Inside a robot's forearm, a hollow shaft carries the drive to the wrist's bend axis. This is its long middle piece. Distances in mm from its rear end:

- 0: a steel stub that brings the torque in, joined for good on the bench.
- 1,417: a splined socket that takes it out. The socket can only be fitted once another shaft lies inside.
- 666 to 673: a ball bearing, 50 bore x 65 x 7, which is slid along the tube and bonded to it, and must stay in place endwise.
- The inner shaft has two bearings of 32 outside, in carriers centred by O-rings. They slide in from the front, and need a smooth bore of at least 42.
- Room outside: a bore of 76.
- Torque: 36 N m at starts and stops, both ways. Speed: 1,620 rpm.
- Demand: 300 a year.

A precision tube of 51 x 3 mm, drawn to order, gives a 45 mm bore for the inner shaft's carriers and 1 mm to grind off the diameter outside. A stock tube of 50 x 2.5 mm can come 0.2 mm under size, too small to clean up. Between its ends the bore stays as drawn; the outside, the ends, their seats and the grooves are ground. The outside is finished to 49.96 mm, which leaves the bearing 0.04 mm for retaining compound. S355 welds well, which suits the stub.

Both ends have a seat of 45.5 mm in the bore: 13 deep for the stub's spigot and 23 deep for the socket. The socket comes last, with the inner shaft already inside, so it is pressed in and pinned. Two 5 mm holes, 11 mm from the end, take the pins.

The carriers' O-rings pass this seat on their way in. A square step from the seat down to the 45 mm bore, 0.25 mm high, and sharp inner edges on the pin holes could cut them. So a taper 1 mm long leads from the end of the seat down to the bore, and the holes' inner edges have a 0.3 mm round.

The pins are the weakest place. At 36 N m each would carry 36,000 / (2 x 22.75) = 790 N, or 81 MPa on the 1.95 mm that the round leaves of the 2.25 mm wall, even without the press fit.

Two shallow grooves, 1.6 mm wide and 7 mm apart, take snap rings that hold the bearing endwise.

CAD program (FreeCAD, mm):

```python
"""Bend tube. It lies along z: its rear end, the brief's 0, is at z = 124, and its front end at z = 1541."""

import FreeCAD as App
import Part
from FreeCAD import Vector

FOREARM_LENGTH = 1770
TUBE_PLAY = 0.04

B6810 = (50, 65, 7)

# SW50, a flat-wire snap ring without lugs
SW50_GROOVE = 49
SW50_THICKNESS = 1.5
SW50_SLOT = SW50_THICKNESS + 0.1

BEND_GUIDE_AT = 790
SOCKET_COLLAR, SOCKET_PIN_AT, SOCKET_PIN, BEND_OUTSIDE = 229, 240, (5, 6), B6810[0]

# A drive shaft's tube along the forearm. Its bore stays as drawn, but for a ground or reamed seat of the given depth at each end.
wall = 2.5
start = 124
end = FOREARM_LENGTH - SOCKET_COLLAR
seats = (13, 23)
bore = BEND_OUTSIDE - 2 * wall
seat = bore + 0.5
SEAT_TAPER, PIN_EDGE = 1, 0.3  # for the inner shaft's O-rings: length of the taper from the front seat to the bore, and round on the pin holes' inner edges

r_outside = (BEND_OUTSIDE - TUBE_PLAY) / 2
r_groove = SW50_GROOVE / 2
front = end - seats[1]

# the outside, with a snap ring groove on either side of the bearing
profile = [(seat / 2 + 0.25, start), (r_outside, start)]
for low in (BEND_GUIDE_AT - SW50_SLOT, BEND_GUIDE_AT + B6810[2]):
    profile += [
        (r_outside, low),
        (r_groove, low),
        (r_groove, low + SW50_SLOT),
        (r_outside, low + SW50_SLOT),
    ]
profile += [(r_outside, end)]

# the front seat with its lead-in and taper, the bore, and the rear seat
profile += [
    (seat / 2 + 0.25, end),
    (seat / 2, end - 1.5),
    (seat / 2, front),
    (bore / 2, front - SEAT_TAPER),
    (bore / 2, start + seats[0]),
    (seat / 2, start + seats[0]),
    (seat / 2, start + 1.5),
]

# drawn toward y, so that the seat's seam keeps clear of the pin holes
points = [Vector(0, r, z) for r, z in profile]
section = Part.Face(Part.makePolygon(points + points[:1]))
tube = section.revolve(Vector(0, 0, 0), Vector(0, 0, 1), 360)

pins_z = FOREARM_LENGTH - SOCKET_PIN_AT
for side in (1, -1):
    hole = Part.makeCylinder(
        SOCKET_PIN[0] / 2,
        5,
        Vector(side * (BEND_OUTSIDE / 2 - 4), 0, pins_z),
        Vector(side, 0, 0),
    )
    tube = tube.cut(hole)

pin_edges = [
    e for e in tube.Edges
    if abs(e.CenterOfMass.z - pins_z) < 3 and abs(abs(e.CenterOfMass.x) - seat / 2) < 0.2
]
result = tube.makeFillet(PIN_EDGE, pin_edges)
Part.show(result)
```
